This nut holds the removable head of a laboratory pipette to its handle and lets the head turn. It screws onto a male M16 x 1 thread, 8 mm long, and seats against the face where that thread begins; heights count down from that face. The head's stem is 11 mm across and has a flange 14.6 mm across and 2 mm thick, whose underside must be carried at 11.25. A rubber ring between flange and thread end gives the friction, so the nut must not touch the ring.

In use the head pulls down with up to 28 N, besides the ring's squeeze. A sliding collar surrounds the nut, leaving 22 mm across at the seat and 20 mm at 13 below. Technicians undo it by hand, and it is wiped with ethanol. We need 10,000 a year.

Because the nut seats hard on the face, the flange's height comes from the part and not from the hand that tightens it. PC-ABS is enough, moulded on a collapsible core that forms the thread and the wider room below it.

The lip that carries the flange is 1.55 mm thick with an 11.3 mm hole for the stem. Allowing 70 N for pull and squeeze together, about 1.4 mm inside the wall and over 50 mm of circumference, gives about 5 MPa in bending. Above the lip the room is nearly 16 mm across, which clears the 14.6 mm flange and leaves the ring free.

Outside it is 20.6 mm across at the seat and tapers toward the bottom, inside the collar. Ten shallow flutes, about 0.6 mm deep, give the fingers a hold. They are drafted 3° so that the nut leaves the mould along its axis. Total height is 12.8 mm.

The part in build123d (millimetres):

```python
"""Coupling nut."""

import math
from build123d import *

THREAD_D = 16
THREAD_L = 8
NUT_D, NUT_H, NUT_FLUTES = 20.6, 12.8, 10
RING_GAP = 1.25
STEM_FLANGE = (7.3, 2)
LIP_Z = -THREAD_L - RING_GAP - STEM_FLANGE[1]
STEM_D = 11


def turned(*outline):
    """A body of revolution about z, from (radius, height) points."""
    with BuildPart() as body:
        with BuildSketch(Plane.XZ):
            Polygon(*outline, align=None)
        revolve()
    return body.part


def post(x, y, d, tip, root, draft=0.6):
    """A round boss or hole along z, d across at its tip and wider toward its root."""
    plane, length = Plane((x, y, tip), z_dir=(0, 0, root - tip)), abs(root - tip)
    if not draft:
        return Solid.make_cylinder(d / 2, length, plane)
    return Solid.make_cone(d / 2, d / 2 + length * math.tan(math.radians(draft)), length, plane)


with BuildPart() as nut:
    add(turned((STEM_D / 2 + 0.15, -NUT_H), (NUT_D / 2 - 1.6, -NUT_H), (NUT_D / 2 - 0.5, -NUT_H + 3), (NUT_D / 2, 0), (THREAD_D / 2, 0),
               (THREAD_D / 2, -THREAD_L), (THREAD_D / 2 - 0.1, LIP_Z), (STEM_D / 2 + 0.15, LIP_Z)))
    with PolarLocations(NUT_D / 2 + 0.9, NUT_FLUTES):
        add(post(0, 0, 3, 0, -NUT_H, 3), mode=Mode.SUBTRACT)

result = nut.part
```
